- Purpose: keeps the inner rings of two ball bearings apart on a gear's hollow shank in a robot's wrist.
- The shank is 55 mm across and runs at up to 1,755 rpm in grease.
- Datum: the back of the first bearing, z = 0. The second begins at z = 67 mm. Both are 6011, 55 × 90 × 18 mm, with inner rings about 64 mm across at the face.
- The outer rings are held apart by the same 67 mm, by a still part of 82 mm bore.
- A retaining ring closes the stack; the gear adds about 0.25 kN of thrust.
- 3,000 a year.

Length is what matters here. If this ring and the one between the outer rings differ, the bearings are loaded against each other or left slack. So it is 67 mm long, with both ends square, turned in C45 in two chuckings.

The bore is 55.3 mm: it slips over the shank, yet stays nearly central at speed. The outside is 62 mm, which bears on the inner rings only and leaves 10 mm to the still part round it.

The load hardly counts. The chamfered end faces are 433 mm², so 250 N gives 0.6 MPa. The 3.35 mm wall is there for a sound end face and for stiffness in the chuck. Edges have 0.5 mm chamfers, so no burr lifts a ring off its seat.

CAD program (OpenSCAD, mm):

```openscad
// Inner spacer.

$fn = 180;

BEARING_6011 = [55, 90, 18];  // ISO 15: bore, outside, width
PILOT_HEIGHT = 4;
J4_FACE = 165;
NECK_BEARINGS = [58, J4_FACE - PILOT_HEIGHT - BEARING_6011[2]];

d = 62;
bore = 55.3;
length = NECK_BEARINGS[1] - NECK_BEARINGS[0] - BEARING_6011[2];
edge = 0.5;

// A sleeve with a chamfer on each standing edge.
module spacer(d, bore, length) {
    rotate_extrude()
        polygon([
            [d / 2 - edge, 0],
            [d / 2, edge],
            [d / 2, length - edge],
            [d / 2 - edge, length],
            [bore / 2 + edge, length],
            [bore / 2, length - edge],
            [bore / 2, edge],
            [bore / 2 + edge, 0]
        ]);
}

spacer(d, bore, length);
```
